Behind a hole in the front of a CNC rotary table lies the clamp screw of its motor coupling. The fitter reaches it when mounting the motor or adjusting the worm, and this part closes the hole the rest of the time.
- The cast-iron housing has, from its front face inward: a recess 27.5 mm across and 4 mm deep; a pocket 24 mm across and 2 mm deeper for a 19 × 2.5 mm O-ring; then an M20 × 1.5 thread down to 19 mm.
- The coupling turns 31 mm behind the face and must not be touched.
- Work swings past in front, so stand no more than 1 mm proud.
- Coolant and chips outside, a dry room inside: IP65.
- It has to open with a common hand tool after years in coolant.
- No load but its own tightening.
- Make 1,000 a year.

Sealing decides the shape. The 27 mm head seats on the recess floor just outside the 24 mm O-ring pocket, so metal meets metal and the 2.5 mm cord is always squeezed to 2 mm, however hard the plug is tightened. At 4 mm thick, the head lies flush with the housing.

Under the head a neck of 17.5 mm, 3 mm long, keeps the thread away from the O-ring and gives the threading tool room to run out. About 8 mm of full M20 × 1.5 thread follows, ample for a plug that only holds its seal. The total length of 16 mm leaves 15 mm to the coupling, and a 1 mm chamfer starts the thread.

A slot 1.5 mm wide and deep runs right across the head, for a flat blade. It is shallow, so chips brush out.

The plug is turned from C45 and blackened against rust.

The part in CadQuery (millimetres):

```python
"""Access plug."""

import cadquery as cq

M20X15_D = 20
PLUG_D = 27
PLUG_HEAD = 4
PLUG_L = 16
PLUG_NECK_D = 17.5
PLUG_NECK = 3
PLUG_SLOT = 1.5

plug = (
    cq.Workplane("XY")
    .circle(PLUG_D / 2)
    .extrude(PLUG_HEAD)
    .faces("<Z")
    .edges()
    .chamfer(0.5)
    .faces(">Z")
    .workplane()
    .circle(PLUG_NECK_D / 2)
    .extrude(PLUG_NECK)
    .faces(">Z")
    .workplane()
    .circle(M20X15_D / 2)
    .extrude(PLUG_L - PLUG_HEAD - PLUG_NECK)
    .faces(">Z")
    .edges()
    .chamfer(1)
)

slot = cq.Workplane("XY").box(2 * PLUG_D, PLUG_SLOT, 2 * PLUG_SLOT)

result = plug.cut(slot)
```
